A wiper arm's shaft is rocked through 86° by this lever, at up to 68 strokes a minute each way, under a car's cowl. The shaft comes from the arm side with a 12.8 mm centring step and a 17 mm collar that bears on the lever and is welded to it all round; on the other side a 19 mm thrust washer runs against the lever's face. Parallel to the shaft and 69 mm from it stands a ball stud with a 9 mm shank and a 17.2 mm collar, on the washer's side, its ball centred 11 mm above the face. A water shield is keyed to the lever by cheeks 26.3 mm apart. The rod pushes the ball with 530 N square to the lever in a normal stall, and with up to 2.3 kN at a slant near the ends of the swing. Yearly need: 30,000.

A flat part with three holes is cheapest as a stamping, here in 4 mm S700MC, tumbled and zinc-plated together with its shaft. The 26 mm width fits between the shield's cheeks.

At 530 N the section beside the shaft's collar carries 530 x 60.5 mm = 32 Nm, or 71 MPa. The ball stands 13 mm off the lever's mid-plane, which adds about 55 MPa of shear from twist. The slanting 2.3 kN can yield the edge of the 6 mm pilot hole locally, which I accept.

At the parked end the 2.3 kN does worse. The rod there lies 52° to the lever and slopes 5° toward the arm side, so it also bends the lever out of its plane: 1.4 kN x 13 mm + 0.19 kN x 60.5 mm = 30 Nm beside the collar, or about 430 MPa, and 540 MPa together with the twist. The 1.8 kN square to the lever adds 1.8 kN x 60.5 mm = 110 Nm in its plane, or 240 MPa, and the lip of one pressed-up edge, which stands highest, reaches about 800 MPa. S355 yields at 355 MPa, so a lever made of it would bend for good. I therefore chose S700MC, which yields at 700 MPa, and kept the 4 mm. The lip still yields locally in it, but the whole section beside the collar gives way only at 73 Nm out of its plane, 470 Nm in it or 80 Nm of twist. The 30, 110 and 24 Nm take 41, 23 and 30% of these, or 94% even when simply added. The collar's weld softens the steel next to it. If that costs a fifth of its strength, the shares grow to 51, 29 and 38%. The twist then leaves √(1 - 0.38²) = 92% of the section for bending, which takes 80%.

The middle 19 mm stays flat, so that the 19 mm thrust washer and the stud's collar both bear fully. Outside it the edges are pressed up by 15°. Their 4 mm inside radius would be tight for S700MC in a right-angled bend, but at 15° the outer skin is only 1 mm longer than the inner. The ends are rounded and leave 8 mm of metal beyond the stud's 9.2 mm hole, enough for riveting. The 13 mm shaft hole clears the centring step by 0.2 mm.

The model, in CadQuery:

```python
"""Right lever, stamped in S700MC."""

from math import radians, tan
import cadquery as cq

LEVER = 69
LEVER_RIVET_HOLE = 9.2
LEVER_T, LEVER_W, LEVER_CORNER, LEVER_TIP = 4, 26, 8, 15
PILOT_AT, PILOT_D = 26, 6
TROUGH_W, TROUGH_ANGLE = 20, 15
LEVER_BORE = 13


def slope(angle):
    return tan(radians(angle))


def lever_outline():
    half = [(-LEVER_CORNER, LEVER_W / 2), (-LEVER_TIP, 0), (-LEVER_CORNER, -LEVER_W / 2)]
    points = [*half, *((LEVER - x, -y) for x, y in half)]
    return (
        cq.Sketch()
        .polygon([*points, points[0]])
        .vertices("<Y or >Y").fillet(2)
        .reset()
        .vertices("<X or >X").fillet(18)
        .reset()
    )


def trough(z):
    """All that lies over a face of the right lever, whose edges are pressed up to stiffen it."""
    knee, wing = TROUGH_W / 2 + (LEVER_T - z) * slope(TROUGH_ANGLE / 2), 12
    half = [(knee, z), (knee + wing, z + wing * slope(TROUGH_ANGLE)), (knee + wing, 25)]
    points = [*half, *((-y, h) for y, h in half[::-1])]
    profile = (
        cq.Sketch()
        .polygon([*points, points[0]])
        .vertices("<Y").fillet(2 * LEVER_T - z)
        .reset()
    )
    return cq.Workplane("YZ", origin=(-30, 0, 0)).placeSketch(profile).extrude(130)


outline = lever_outline()
for x, d in [(0, LEVER_BORE), (PILOT_AT, PILOT_D), (LEVER, LEVER_RIVET_HOLE)]:
    outline = outline.push([(x, 0)]).circle(d / 2, mode="s").reset()

lever = (
    cq.Workplane("XY")
    .placeSketch(outline)
    .extrude(2 * LEVER_T)
    .intersect(trough(0).cut(trough(LEVER_T)))
)

result = lever
```
